- The turning disc of a holding brake, squeezed between two steel plates when the power is off.
- Hub: a ground square of 35 mm, its corners cut to 45 mm across and rounded 1.5 mm. The disc must slide on it freely by 0.2 mm.
- Linings: one ring each side, 74 × 58 mm and 1.25 mm thick when finished, adhesive included; supplied 0.2 mm thicker, glued on, then ground until the whole measures 4 mm.
- Torque: up to 11.4 N m, both ways.
- Play between disc and shaft: at most 0.5 degrees, of which the hub's key and bore take about 0.13.
- Dry, with lining dust.
- 3,000 a year.

The linings leave 1.5 mm for the carrier, so it has to be steel. The hub's flats bear near their ends, about 13.7 mm from the middle: 11,400/(4 × 13.7) = 208 N on each edge, which S355 of that thickness takes.

The blank is laser cut to 74 mm, the linings' outside. The square is broached afterwards, because its fit sets the play. It is 35.08 mm, 0.08 over the hub: free to slide, yet only 0.08/13.7 rad = 0.33 degrees of play, or 0.46 with the key and the bore.

The opening's corners are cut to 45.6 mm across, 0.3 mm clear of the hub's at each corner, so that only the flats drive. About 6 mm of steel remains between those corners and the linings.

Phosphating gives the adhesive a hold.

The part in build123d (millimetres):

```python
"""Friction disc. The steel carrier, which slides on the hub; a lining is bonded to each side."""

from build123d import *

DISC_D = 74
DISC_WEB = 1.5
DISC_RELIEF = 0.6
DISC_PLAY = 0.08
HUB_SQUARE = 35
HUB_D = 45
UP = (Align.CENTER, Align.CENTER, Align.MIN)


def hub_square(play=0, relief=0):
    with BuildSketch() as plan:
        Rectangle(HUB_SQUARE + play, HUB_SQUARE + play, rotation=45)
        Rectangle(HUB_D + relief, HUB_D + relief, mode=Mode.INTERSECT)
        fillet(plan.vertices(), 1.5)
    return plan.sketch


with BuildPart() as disc:
    Cylinder(DISC_D / 2, DISC_WEB, align=UP)
    extrude(hub_square(DISC_PLAY, DISC_RELIEF), amount=DISC_WEB, mode=Mode.SUBTRACT)

result = disc.part
```
